The hand works a toggle clamp through this lever, pressing with up to 150 N on a soft grip whose middle is 81.5 mm ahead of the rear of two 4 mm rivets. Those rivets, 10.5 mm apart on the lever's centre line, fix it between two plates that stand 6 mm apart; the grip's socket suits a 14 x 6 mm bar and covers its last 63 mm. When closed, a link's arch of 8 mm radius lies underneath, centred 8.3 mm ahead of the rear rivet and 13.8 mm below the centre line. When fully open, the lever must stop 0.4 mm short of the body's end face, which slopes at 45 degrees past a point 9.7 mm behind that rivet and 0.6 mm above the line, and must take 1.6 kN there if the hand leans on it. Annual need: 30,000, for a workshop with coolant mist.

The plates' spacing sets the thickness at 6 mm and the grip sets the width at 14 mm, so this is a flat bar with a worked rear end. I blank it from S355 strip and zinc plate it. The 4.1 mm rivet holes are narrower than the metal is thick, so they are drilled, not pierced.

The tip is 110 mm ahead of the rear rivet, 28.5 mm past the middle of the grip, so steel backs up the grip where the hand presses. It is fully rounded and leads into the socket.

The link's arch rises to 5.8 mm below the centre line, where a full-width bar would strike it. The lower edge is therefore cut back by 2 mm there. At the front rivet this leaves 12 mm of depth, less the hole: 150 N x 71 mm gives about 88 MPa.

The rear end runs out into a toe of 3 mm radius, which meets the sloping face squarely.

CAD program (OpenSCAD, mm):

```openscad
// Lever. A is the pivot on which the handle swings, behind the rear rivet and below the centre line.

$fn = 96;

SWING = 190;  // degrees, from closed to fully open
BASE_REAR = 3;
HANDLE_ANGLE = 35;
HANDLE_OFFSET = 4;  // the lever's centre line passes above A
LEVER_W = 14;
LEVER_T = 6;
LEVER_START = 18.5;  // from A to the rear rivet
LEVER_L = 110;  // from there to the tip
HEEL = 3;  // the top edge rounds off ahead of the rear rivet
// the lever's toe backs up the clamp's own stop when fully open: a firm hand closes its gap to the body's end face, which spares the clamp's other parts
TOE_R = 3;
TOE_DROP = 9.5;
TOE_GAP = 0.4;
// room for the links' arch
RELIEF = 2;
RELIEF_L = 12;
RAMP_L = 5;
RAMP_R = 3;
RIVET_HOLE = 4.1;
RIVET_PITCH = 10.5;
eps = 0.01;

function turned(v, angle) =
    [v.x * cos(angle) - v.y * sin(angle), v.x * sin(angle) + v.y * cos(angle)];

// A point of the lever's centre line, so far ahead of the rear rivet, seen from A.
function on_lever(distance) = turned([-LEVER_START - distance, HANDLE_OFFSET], -HANDLE_ANGLE);

// Direction from the centres to the points where the tangent from circle c to circle d touches.
function tangent_angle(c, d) =
    let (v = d[0] - c[0])
    atan2(v.y, v.x) - acos((c[1] - d[1]) / norm(v));

// Arcs and tangents anticlockwise round circles [centre, radius]; a negative radius is a hollow.
function contour(circles) =
    let (
        n = len(circles),
        out = [for (i = [0 : n - 1]) tangent_angle(circles[i], circles[(i + 1) % n])]
    )
    [
        for (i = [0 : n - 1])
            let (
                p = circles[i][0],
                r = circles[i][1],
                start = out[(i + n - 1) % n],
                turn = (out[i] - start + 720) % 360,
                sweep = r > 0 ? turn : turn - 360,
                steps = max(1, round($fn * abs(sweep) / 360))
            )
            for (j = [0 : steps])
                let (a = start + sweep * j / steps)
                p + r * [cos(a), sin(a)]
    ];

// From the rear rivet toward -x.
module lever_outline() {
    r = LEVER_W / 2;
    toe_from_a = turned([BASE_REAR + TOE_GAP + TOE_R, -TOE_DROP], SWING);  // seen from A
    toe = turned(toe_from_a - on_lever(0), HANDLE_ANGLE);
    polygon(contour([
        [toe, TOE_R],
        [[-HEEL, 0], r],
        [[r - LEVER_L, 0], r],
        [[-RELIEF_L - RAMP_L, RAMP_R - r], RAMP_R],
        [[-RELIEF_L, RELIEF - r - RAMP_R], -RAMP_R]
    ]));
}

module lever() {
    difference() {
        linear_extrude(LEVER_T) lever_outline();
        for (x = [0, -RIVET_PITCH])
            translate([x, 0, -eps])
                cylinder(d = RIVET_HOLE, h = LEVER_T + 2 * eps);
    }
}

lever();
```
